- Closes the detent chamber of a rotary switch insulated for 690 V and holds the switch to its panel. 30,000 a year, −25 to +55 °C.
- Datum: panel's rear face and shaft axis, seen from the front.
- Two 3.9 mm tapping screws, 14 mm above and below the axis, reach 9.3 to 13.3 mm back. Beyond 6 mm, a 4 mm radius is free round each, down to 18.5 mm. No chips may enter the chamber.
- The housing, 58 mm round, starts at 6 mm. Sockets 6.8 mm wide and 4.7 mm deep surround its M4 tie rods, 23 mm left and right. The rods end at 0.4 mm; their 7 mm nuts must not turn.
- The detent wheel's 12.2 mm journal ends at 4.1 mm and runs here. No 1 mm wire may pass.
- Two 12 mm wide slides run just behind 6 mm, along a line falling 30° to the right.
- Twist between housing and panel: 4 Nm.

Screws, nuts and a bearing all meet in this piece. I mould it in flame-retardant glass-filled PA6, as a 58.5 mm disc cored from behind to a 2 mm front wall.

- **Screws:** 8 mm bosses have 3.3 mm holes, 15 mm deep, so 13.3 mm of screw doesn't bottom. A 1.2 mm end wall keeps chips out.
- **Twist:** two 6.6 mm spigots enter the housing's sockets with 0.1 mm play all round. Each takes 4 / 0.046 = 87 N. On the 19.7 mm² ring round the rod hole that is 4.4 MPa.
- **Nuts:** hexagonal traps, 7.3 mm across and 4.4 mm deep, stop them turning and sink them below the panel face.
- **Bearing:** the 12.6 mm bore leaves at most 0.4 mm beside the journal, too little for a 1 mm wire.
- **Slides:** three 1.5 mm ribs follow their line. Without them a slide could rise into the 4 mm deep coring.

The rim steps in slightly toward the panel.

The part in CadQuery (millimetres):

```python
"""Detent cover. Bears on the panel; takes the mounting screws and the nuts of the tie rods."""

from math import cos, radians, sin
import cadquery as cq

DRAFT = 0.75
WALL = 2
MOUNT_PITCH = 28
MOUNT_DEPTH = 15
BORE = 12.6
HOUSING_D = 58.5
LID_H = 6
DETENT_TURN = -30
LEAD_IN = 0.4
TIE_PITCH = 46
TIE_HOLE = 4.3
SPIGOT = 6.6
SPIGOT_H = 4.5
NUT_Z = -4.4


def level(z):
    return cq.Workplane("XY", origin=(0, 0, z))


def pair(pitch):
    return [(0, -pitch / 2), (0, pitch / 2)]


def ties(beyond=0):
    x = (TIE_PITCH + beyond) / 2
    return [(-x, 0), (x, 0)]


def spigots(z, play=0):
    """They line the cover up with the housing before their faces meet, and sleeve the tie rods; with play, their sockets"""
    return (
        level(z)
        .pushPoints(ties())
        .circle(SPIGOT / 2 + play)
        .extrude(-(SPIGOT_H + 2 * play), taper=DRAFT)
        .faces("<Z")
        .edges()
        .chamfer(LEAD_IN)
    )


body = cq.Workplane("XY")
for k in range(3):  # three bands
    band = level(-LID_H + k * LID_H / 3).circle(HOUSING_D / 2 - 0.15 * k).extrude(LID_H / 3)
    body = body.union(band)

# coring between rim, bosses and the ribs over the slides
turn = cq.Location((0, 0, 0), (0, 0, 1), DETENT_TURN)
coring = (
    cq.Sketch()
    .circle(HOUSING_D / 2 - WALL)
    .circle(BORE / 2 + WALL, mode="s")
    .push(ties(2))
    .rect(12, 11, mode="s")
    .reset()
    .push([turn * cq.Location((0, y, 0)) for y in (-4.6, 0, 4.6)])
    .rect(HOUSING_D, 1.5, mode="s")
    .reset()
    .rect(2, HOUSING_D, mode="s")
)
body = body.cut(level(-LID_H).placeSketch(coring).extrude(LID_H - WALL, taper=DRAFT))

# blind bosses keep the mounting screws and their chips out of the detent
bosses = (
    level(-WALL)
    .pushPoints(pair(MOUNT_PITCH))
    .circle(4)
    .extrude(WALL - MOUNT_DEPTH - 1.2, taper=DRAFT)
)
body = (
    body.union(bosses)
    .pushPoints(pair(MOUNT_PITCH))
    .circle(1.65)
    .cutBlind(-MOUNT_DEPTH, taper=0.5)
    .union(spigots(-LID_H))
)

# nut traps
corner = 3.65 / cos(radians(30))
hexagon = [(corner * cos(radians(a)), corner * sin(radians(a))) for a in range(0, 360, 60)]
for x, y in ties():
    trap = level(0).center(x, y).polyline(hexagon).close().extrude(NUT_Z, taper=DRAFT)
    body = body.cut(trap)

result = body.pushPoints(ties()).hole(TIE_HOLE).pushPoints([(0, 0)]).hole(BORE)
```
